- Keeps a floating cam from rubbing on the circlip that holds it on its hub. Both turn together; the cam slides sideways by up to 0.3 mm either way from the hub's centre, 0.6 mm from end to end, each turn.
- Cam: flat face at z = 0, bore 26.6 with a 0.3 chamfer. A bearing race starts 22.3 mm from the cam's centre and must stay free.
- Hub: 26 mm barrel.
- Circlip: DIN 471 for 26 mm, near face at z = 1.1, lugs reaching 33.9 diameter. About 0.3 of end play must remain.
- Axial push: allow 250 N, an estimate to be tested.
- Grease, up to 5,600 rpm; 10,000 a year.

A circlip touches unevenly and has open ends, which would scrape a sliding face. A flat ring between them gives the cam an unbroken surface.

The gap of 1.1 mm less 0.3 of play leaves a thickness of 0.8. The bore is 26.2 mm, an easy fit on the barrel. The outside is 35.5 mm, so the washer covers the circlip's lugs and stays well inside the bearing race. With the cam fully to one side, its chamfer reaches 13.9 mm from the hub's centre, and nearly 4 mm of washer still bears on it.

Thin and hard suits spring steel. It is pierced and blanked in one stroke from strip that is already hardened, so no heat treatment can warp it, then tumbled to take off the burrs.

The model, in FreeCAD:

```python
"""Thrust washer."""

import FreeCAD as App
import Part
from FreeCAD import Vector

WASHER_D, WASHER_BORE, WASHER_T = 35.5, 26.2, 0.8

disc = Part.makeCylinder(WASHER_D / 2, WASHER_T)
bore = Part.makeCylinder(WASHER_BORE / 2, WASHER_T + 2, Vector(0, 0, -1))
washer = disc.cut(bore)

result = washer
Part.show(result)
```
